Each arm of a small posable toy is closed on its outside by this half, which must serve left and right alike. From the shoulder axis, with the arm hanging, the inner half shows a 13.5 mm round shoulder and a waisted arm that ends in a paw of 5.5 mm radius, centred 21.3 mm below. Its edge carries a lip 0.8 mm high, set 1 mm in from the outline, and a fine ridge 0.3 mm high outside the lip. A pin, 1.5 mm in diameter and 2 mm long, stands at the paw's centre. A decorative cap, 11.4 mm across, is glued into the shoulder's outer face on a spigot 9.2 mm across and 2.4 mm long. A child may pull the paw sideways with 90 N for ten seconds. It is used indoors; 2,000,000 are needed a year.

Because one shape serves both arms, it is symmetrical front to back, and one mould covers all 2,000,000. It is a hollow ABS shell with walls of 1.8 mm, and 1.3 to 2.8 mm at the paw, injection moulded between two plates and drawn straight outward, so there are no slides.

The shoulder stands 7.2 mm out from the joint and the arm 6.3 mm. A rebate 0.9 mm deep takes the other half's lip with 0.1 mm of play. The land outside it meets the ridge, which an ultrasonic weld melts all round; that joint carries the pull at the paw and needs testing.

A post at the paw's centre has a 1.7 mm hole for the pin, so the halves can't slide while they are welded. The shoulder's face is open to 9.4 mm for the cap's spigot. The paw has a raised band of 6.4 mm radius and a small dome on a ring, moulded in as styling. Solid, they would bring the 1.8 mm wall to 3.5 mm at the paw's lower end and 3.6 mm under the dome, which would leave sink marks and slow the moulding. So the hollow follows them in two round steps. One, 8.6 mm across and up to 2.9 mm from the joint, reaches 0.8 mm further out at the lower end, almost to the rebate's edge. The other, 6 mm across, rises by 1 mm under the dome, with the pin's hole; round this step's edge the wall thins to 1.3 mm. That leaves at most 2.8 mm, which is still about half as much again as the wall, so the first mouldings must be checked for sink.

The part in build123d (millimetres):

```python
"""Foreleg outer."""

import math
from build123d import *

LIMB_WALL = 1.8
DRAFT, RIB_DRAFT = 1, 0.6
LIP_H, LIP_PLAY, LIP_OUTSIDE = 0.8, 0.1, 0.9  # stepped joint between two halves
LEAD_IN = 0.3
FIT = 0.1
ARM_X = 17.2
TORSO_X = 13
DRUM_D, DRUM_IN, DRUM_OUT, DRUM_EDGE = 13.5, ARM_X - TORSO_X - 0.3, 7.2, 0.8
ARM_IN, ARM_OUT, ARM_ROOT_R, ARM_WAIST_R, ARM_EDGE = 2, 6.3, 6.6, 19, 0.7
PAW_AT, PAW_R = 21.3, 5.5
BAND_AT, BAND_R, BAND_ROOT_R, BAND_WAIST_R, BAND_W = 22.1, 6.4, 4.8, 24, 4.7
PAW_DOME_AT, PAW_RING_D, PAW_RING_H, PAW_DOME_D, PAW_DOME_H = 20.5, 8.4, 0.5, 6.6, 1.3
BAND_HOLLOW, DOME_HOLLOW = (21.5, 8.6, BAND_W - LIMB_WALL), (20.8, 6, 5.5)  # distance below the shoulder, diameter, depth from the joint
SHOULDER_CAP = (11.4, 1.5, 9.2)  # diameter, height, spigot
PIN_D, PIN_L, SOCKET_D = 1.5, 2, 3.6
ARM_PINS = [(0, -PAW_AT)]
ABOVE = (Align.CENTER, Align.CENTER, Align.MIN)


def slope(degrees):
    return math.tan(math.radians(degrees))


def drafted(outline, plane, height, edge=0.0, angle=DRAFT):
    """Pads on a plane that narrow by their draft, with a radius round their tops."""
    pads = []
    for island in outline.faces():
        with BuildPart() as pad:
            extrude(island, height, dir=(0, 0, 1))
            draft([face for face in pad.faces() if abs(face.normal_at().Z) < 0.5], Plane.XY, angle)
            if edge:
                fillet(pad.edges().group_by(Axis.Z)[-1], edge)
        pads.append(pad.solid().moved(plane.location))
    return pads


def circles(points, d):
    with BuildSketch() as sketch:
        with Locations(*points):
            Circle(d / 2)
    return sketch.sketch


def bone(root_r, end_r, length, waist_r, inset=0.0):
    """Two circles, the second one length below the first, joined by a hollow arc on each side."""
    a, b = root_r + waist_r, end_r + waist_r
    down = (a * a - b * b + length**2) / (2 * length)
    centre, end = Vector(math.sqrt(a * a - down**2), -down), Vector(0, -length)
    first, second = centre * (root_r - inset) / a, end + (centre - end) * (end_r - inset) / b
    with BuildSketch() as outline:
        with BuildLine():
            waist = (centre.X - waist_r - inset, centre.Y)
            ThreePointArc(first, (0, root_r - inset), (-first.X, first.Y))
            ThreePointArc((-first.X, first.Y), (-waist[0], waist[1]), (-second.X, second.Y))
            ThreePointArc((-second.X, second.Y), (0, -length - end_r + inset), second)
            ThreePointArc(second, waist, first)
        make_face()
    return outline.sketch


def limb_lip(outlines, inner):
    """The stepped joint of a limb: the inner half's lip, or the outer half's rebate that takes it."""
    with BuildPart() as step:
        with BuildSketch(Plane.YZ):
            add(outlines(LIP_OUTSIDE + LIP_PLAY * inner))
        extrude(amount=-LIP_H if inner else LIP_H + LIP_PLAY)
    return step.part


def limb_pins(points, inner, length):
    """Pins on the inner half, and the sockets of the outer half that they enter."""
    with BuildPart() as pins:
        with Locations(*[Plane.YZ * Pos(*point) for point in points]):
            Cone(SOCKET_D / 2, SOCKET_D / 2 + length * slope(RIB_DRAFT), length, align=ABOVE)
            if inner:
                with BuildPart(mode=Mode.PRIVATE) as pin:
                    Cylinder(PIN_D / 2, PIN_L, align=ABOVE)
                    chamfer(pin.edges().sort_by(Axis.Z)[-1], LEAD_IN)
                add(pin.part, rotation=(180, 0, 0))
            else:
                Cylinder(PIN_D / 2 + FIT, length - LIMB_WALL / 2, align=ABOVE, mode=Mode.SUBTRACT)
                Cone(PIN_D / 2 + LEAD_IN, PIN_D / 2, LEAD_IN, align=ABOVE, mode=Mode.SUBTRACT)
    return pins.part


def foreleg_outlines(inset):
    return [circles([(0, 0)], DRUM_D - 2 * inset), bone(ARM_ROOT_R, PAW_R, PAW_AT, ARM_WAIST_R, inset)]


def foreleg_body(inner, inset=0.0):
    """Shoulder drum and arm of one half, smaller all round by inset; a smaller one runs on past the seam."""
    start = -1 if inset else 0
    with BuildPart() as body:
        for outline, height, edge in zip(foreleg_outlines(inset), (DRUM_IN, ARM_IN) if inner else (DRUM_OUT, ARM_OUT), (DRUM_EDGE, ARM_EDGE)):
            add(drafted(outline, Plane.YZ.offset(start), height - inset - start, 0.4 if inset else edge))
    return body.part


def dome(d, height):
    with BuildPart() as body:
        with BuildSketch(Plane.XZ):
            with BuildLine():
                Polyline((0, height), (0, 0), (d / 2, 0))
                TangentArc((0, height), (d / 2, 0), tangent=(1, 0))
            make_face()
        revolve(axis=Axis.Z)
    return body.part


with BuildPart() as half:
    add(foreleg_body(False))
    add(drafted(bone(BAND_ROOT_R, BAND_R, BAND_AT, BAND_WAIST_R), Plane.YZ, BAND_W, 0.4))
    add(drafted(circles([(0, -PAW_DOME_AT)], PAW_RING_D), Plane.YZ.offset(ARM_OUT), PAW_RING_H, 0.3))
    with Locations(Plane.YZ * Pos(0, -PAW_DOME_AT, ARM_OUT + PAW_RING_H)):
        add(dome(PAW_DOME_D, PAW_DOME_H))
    add(limb_lip(foreleg_outlines, False), mode=Mode.SUBTRACT)
    add(foreleg_body(False, LIMB_WALL), mode=Mode.SUBTRACT)
    for at, d, depth in (BAND_HOLLOW, DOME_HOLLOW):  # the hollow follows the band and the dome, against sink marks
        add(drafted(circles([(0, -at)], d), Plane.YZ, depth), mode=Mode.SUBTRACT)
    add(limb_pins(ARM_PINS, False, DOME_HOLLOW[2] + LIMB_WALL / 2))
    with BuildSketch(Plane.YZ):
        Circle(SHOULDER_CAP[2] / 2 + FIT)
    extrude(amount=DRUM_OUT, mode=Mode.SUBTRACT)

result = half.part
```
